A portable cutting machine's rail stands on steel plate, held by switchable magnets. This part joins the rail to two magnets. Heights are from the plate, y from the rail's centre line.

- Rail: its feet end at height 64, at y = ±23 to 26.5 and ±43.3 to 46.8. Two M8 bolts come down at y = ±35 and reach height 51.
- Magnets: at y = ±92, 40 mm in diameter, with their shoulder at height 24. A 23.8 mm neck rises to 32.5. Three M3 threads lie on a 16 mm radius.
- A 51 mm cover disc lies over each neck; above it a 37 mm knob is turned by hand.
- Each magnet can pull with 560 N.
- Only the magnets may touch the plate.
- The carriage passes overhead, its lowest point at 69.8.
- Sparks and grit; 750 a year.

The part steps from a high seat in the middle to two low seats outside. Milling that from solid wastes most of the block. At 750 a year a sand pattern pays, so I cast it in A356, on its side, with 1.5° of draft and 2.5 mm of stock on the top, feet and rings.

The bar is 44 mm wide. Each end is a 52 mm ring, 9 mm thick, with a 24 mm bore for the neck. A 53 mm recess above it takes the cover disc and gives the knob room. Even if the bar were only 9 mm thick right across at the recess edge, it would see 560 N x 26.5 mm / (44 x 9² / 6) = 25 MPa, which is low for this alloy.

The underside is arched to height 43 in the middle. That leaves about 21 mm of depth, where 560 N x 57 mm gives only 10 MPa.

The M8 threads are 16 mm deep, for 13 mm of bolt.

CAD program (build123d, mm):

```python
"""Magnet bar."""

from math import cos, radians, sin
from build123d import *

PITCH = {3: 0.5, 4: 0.7, 5: 0.8, 6: 1, 8: 1.25, 10: 1.5}
CLEARANCE = {3: 3.4, 4: 4.5, 5: 5.5, 6: 6.6, 8: 9}
RAIL_H = 22
RAIL_TOP = 86
RAIL_HOLE_Y = 35
BAR_W, BAR_TOP, BAR_ARCH, RING_D, RING_LOW, RING_TOP = 44, RAIL_TOP - RAIL_H, 43, 52, 24, 33
MAGNET_Y = 92
MAGNET_NECK = 24
BAR_STOCK, BAR_DRAFT = 2.5, 1.5
BAR_SIDE = [(43, BAR_TOP + BAR_STOCK), (MAGNET_Y - 3, RING_TOP + BAR_STOCK), (MAGNET_Y + RING_D, RING_TOP + BAR_STOCK), (MAGNET_Y + RING_D, RING_LOW - BAR_STOCK), (62, RING_LOW - BAR_STOCK), (26, BAR_ARCH)]
MAGNET_SCREWS = [(16 * cos(radians(a)), 16 * sin(radians(a))) for a in (0, 120, 240)]
DOWN = (Align.CENTER, Align.CENTER, Align.MAX)
CUT = Mode.SUBTRACT


def spots(side, at, points=((0, 0),)):
    """Places on the face that looks toward side ("+X", "-Z" ...), with z out of the face. points: the other two coordinates, in order."""
    axis = "XYZ".index(side[1])
    out = [int(side[0] + "1") * (k == axis) for k in range(3)]
    return [Plane((*p[:axis], at, *p[axis:]), x_dir=(0, 1, 0) if axis == 0 else (1, 0, 0), z_dir=out).location for p in points]


def around(centre, points):
    return [(centre[0] + a, centre[1] + b) for a, b in points]


def both(size):
    return (-size / 2, size / 2)


def block(x, y, z, mode=Mode.ADD):
    with Locations((sum(x) / 2, sum(y) / 2, sum(z) / 2)):
        Box(abs(x[1] - x[0]), abs(y[1] - y[0]), abs(z[1] - z[0]), mode=mode)


def drill(places, d, depth):
    with Locations(*places):
        Cylinder(d / 2, depth, align=DOWN, mode=CUT)


def tap(places, size, depth):
    """A blind thread, with the tap drill two pitches deeper."""
    drill(places, size, depth)
    drill(places, size - PITCH[size], depth + 2 * PITCH[size])


BAR_ENDS = [(0, y) for y in both(2 * MAGNET_Y)]


def magnet_bar_casting():
    """The bar as it is cast: parted at x = 0, with stock on its top, its feet and its rings."""
    with BuildPart() as p:
        with BuildSketch(Plane.YZ) as side:
            Polygon(*BAR_SIDE[::-1], *((-y, z) for y, z in BAR_SIDE), align=None)
            fillet([v for v in side.vertices() if v.Y == BAR_ARCH], 30)
        extrude(amount=BAR_W, both=True, taper=BAR_DRAFT)
        with BuildSketch(Plane.XY):
            Rectangle(BAR_W, 2 * MAGNET_Y)
            with Locations(*BAR_ENDS):
                Circle(RING_D / 2)
        extrude(amount=2 * BAR_TOP, mode=Mode.INTERSECT)
    return p.part


with BuildPart() as p:
    add(magnet_bar_casting())
    block(both(2 * RING_D), both(4 * MAGNET_Y), (RING_LOW, BAR_TOP), Mode.INTERSECT)
    drill(spots("+Z", BAR_TOP, BAR_ENDS), RING_D + 1, BAR_TOP - RING_TOP)
    drill(spots("+Z", RING_TOP, BAR_ENDS), MAGNET_NECK, RING_TOP - RING_LOW)
    drill(spots("+Z", RING_TOP, [q for end in BAR_ENDS for q in around(end, MAGNET_SCREWS)]), CLEARANCE[3], RING_TOP - RING_LOW)
    tap(spots("+Z", BAR_TOP, [(0, y) for y in both(2 * RAIL_HOLE_Y)]), 8, 16)

result = p.part
```
